- Sits on a press screw between its bearings and its locknut, passes the nut's force on, and gives a shaft seal something to run on.
- Datum: the rear face of the last bearing's inner ring, z = 0, z toward the nut.
- Shaft: 25 mm. Inner ring: 25 mm bore with a 0.6 mm chamfer, 38 mm outside.
- Seal: for a 32 mm shaft, lying from z 6 to z 13. It is already in place when this part is pushed through it, bearing end first.
- Locknut: M25 x 1.5, 38 mm outside. It turns and must not touch the seal.
- Axial load up to 30 kN if the ram jams on its return.
- Turns at up to 1875 rpm, with grease on one side and belt dust on the other.
- Needed: 200 a year.

The seal ends at z 13, and the locknut is wider than the seal's lip. A length of 15 mm keeps the nut 2 mm away from it.

At 1875 rpm the lip rubs at π x 0.032 x 31.25 = 3.1 m/s, which would groove soft steel. So the sleeve is turned from C45, hardened to 52 HRC and ground to 32 mm under the lip. The bore is ground too, to 25.05 mm, so that it slides over the shaft and the two end faces do the work. Those faces are ground as well, parallel within 0.005 mm, for a crooked sleeve would bend the screw as the nut is tightened.

The end that enters the seal has a 1 mm chamfer to open the lip without cutting it. That end is also the smaller bearing face. It meets the ring from the ring's chamfer at 26.2 mm out to 30 mm, about 168 mm², so 30 kN presses on it at 179 MPa. The hardened steel carries that. Oil is protection enough on a ground running surface.

CAD program (CadQuery, mm):

```python
"""Seal sleeve. Here z = 0 is the locknut's end, and z runs toward the bearing, which lies at z = 15."""

import cadquery as cq

LEAD = 0.5  # chamfer of the bore's two ends and of the rim at the nut
EDGE = 1  # chamfer that opens the seal's lip, at the bearing end
HOUSING_SPIGOT_H = 5
HOUSING_FLOOR = 8
BEARING_BORE = 25
SEAL_BORE = 32
LOCKNUT_GAP = 2
SLEEVE_L, SLEEVE_BORE = HOUSING_FLOOR + HOUSING_SPIGOT_H + LOCKNUT_GAP, BEARING_BORE + 0.05

sleeve = (
    cq.Workplane("XY")
    .circle(SEAL_BORE / 2)
    .circle(SLEEVE_BORE / 2)
    .extrude(SLEEVE_L)
    .faces("<Z")
    .edges()
    .chamfer(LEAD)
    .faces(">Z")
    .edges(cq.selectors.RadiusNthSelector(0))
    .chamfer(LEAD)
    .faces(">Z")
    .edges(cq.selectors.RadiusNthSelector(-1))
    .chamfer(EDGE)
)

result = sleeve
```
